A camera cradle tilts between two upright ears of sheet metal, driven by a pinion on the cradle that meshes with a face gear fixed to one ear. This part is the pivot at the geared ear.

- The ear is 2 mm thick, anodised, with a reamed 5 mm hole.
- The cradle is nylon; its flat end faces the ear and has a pilot hole for a 2.2 mm tapping screw with a 4.2 mm head.
- The teeth push the cradle away from this ear with about 3 N and load the pivot sideways with 8 N. This pivot alone must hold the depth of the mesh, with 0.3 mm of end play for the sheet's thickness and coating.
- Motion: 160° at 35° a second, dry, without upkeep.
- It must go in from outside, after the cradle is between the ears.
- 200 a year.

Since the teeth push the cradle off the ear, something outside the ear has to hold it back. That makes the bush a small flanged sleeve, put through the ear from outside and screwed to the cradle.

The journal is 4.85 mm across, an easy running fit in the 5 mm hole. It is 2.3 mm long: the 2 mm ear plus the 0.3 mm of end play. The screw clamps the bush against the cradle, so tightening can't pinch the ear.

The flange is 9 mm across and 0.9 mm thick, which gives it 2 mm of overlap round the hole and a full seat for the screw's head. Sideways, 8 N on 4.85 × 2 mm is only 0.8 MPa, so free-cutting brass runs dry on the anodised sheet without trouble.

Journal, end and flange are turned in one chucking, because the distance between end and flange sets the mesh. A 2.4 mm bore passes the screw.

The part in CadQuery (millimetres):

```python
"""Thrust bush."""

import cadquery as cq

BUSH_D = 4.85
THRUST_PLAY, THRUST_FLANGE_D, THRUST_BUSH_L = 0.3, 9, 3.2  # the geared ear runs between cradle and flange, which holds the depth of the tilt mesh
CHASSIS_T = 2

journal = CHASSIS_T + THRUST_PLAY
bush = (
    cq.Workplane("XY")
    .circle(BUSH_D / 2)
    .extrude(journal)
    .faces("<Z")
    .edges()
    .chamfer(0.3)
    .faces(">Z")
    .workplane()
    .circle(THRUST_FLANGE_D / 2)
    .extrude(THRUST_BUSH_L - journal)
    .faces(">Z")
    .workplane()
    .hole(2.4)
)

result = bush
```
